Each lower corner of our workstation needs a piece that joins the frame to one levelling foot and one castor. The machine rolls, then stands on its feet.

Take the corner post's axis as datum and measure inward along both sides. The post is 40 mm wide with a 40 mm outer radius, and has a tapped M8 core. Two 40 mm rails run inward from it, their undersides flush with its end, each with a groove for slot nuts on its centreline. The foot, with an M12 stem, stands at 38/38 mm; the castor, with an M10 stem 15 mm long, at 95/95 mm, its wheel trailing by 22 mm. The floor pan is cut away to 121 mm.

Machine and full cassettes weigh up to 192 kg. On an uneven floor two diagonal corners may carry it all, about 940 N each, through either foot or castor. Make 80 a year.

The castor decides this part, as it stands well inside the corner, where there is no rail above it. A flat plate, 140 x 140 mm, reaches it and leaves 1 mm to the floor pan. Its outer corner has the post's 40 mm radius, so nothing juts out.

It is milled from 15 mm 6061-T6 plate and anodised. The thickness gives the castor's 15 mm stem its full length of thread, and the foot's M12 thread 1.25 diameters. Both are tapped straight into the plate.

Three M8 screws hold it: one in the post's core, and one in each rail's groove 90 mm along. The castor's wheel swings 57 mm beyond the diagonal on which the plate bears against the rails. 940 N x 57 mm = 54 N m, over a section 141 mm wide and 15 mm thick, gives about 10 MPa. The foot stands inside that diagonal and bends the plate less.

CAD program (OpenSCAD, mm):

```openscad
// Foot plate.

$fn = 192;

PROFILE = 40;
FOOT_PLATE = 140;
FOOT_PLATE_T = 15;
FOOT_IN = 38;
CASTOR_IN = 95;
FOOT_FIX = 90;
CLEAR_8 = 9;
eps = 0.01;

FOOT_HOLES = [[-FOOT_FIX, 0], [0, -FOOT_FIX]];

module drill(places, d) {
    for (p = places)
        translate([p[0], p[1], -FOOT_PLATE_T - eps])
            cylinder(d = d, h = FOOT_PLATE_T + 2 * eps);
}

// A square with one corner rounded.
module outline() {
    low = PROFILE / 2 - FOOT_PLATE;
    high = PROFILE / 2;
    hull() {
        polygon([[low, low], [high, low], [low, high]]);
        translate([high - PROFILE, high - PROFILE])
            circle(r = PROFILE);
    }
}

difference() {
    translate([0, 0, -FOOT_PLATE_T])
        linear_extrude(height = FOOT_PLATE_T)
            outline();
    drill(concat(FOOT_HOLES, [[0, 0]]), CLEAR_8);
    drill([[-FOOT_IN, -FOOT_IN]], 12);
    drill([[-CASTOR_IN, -CASTOR_IN]], 10);
}
```
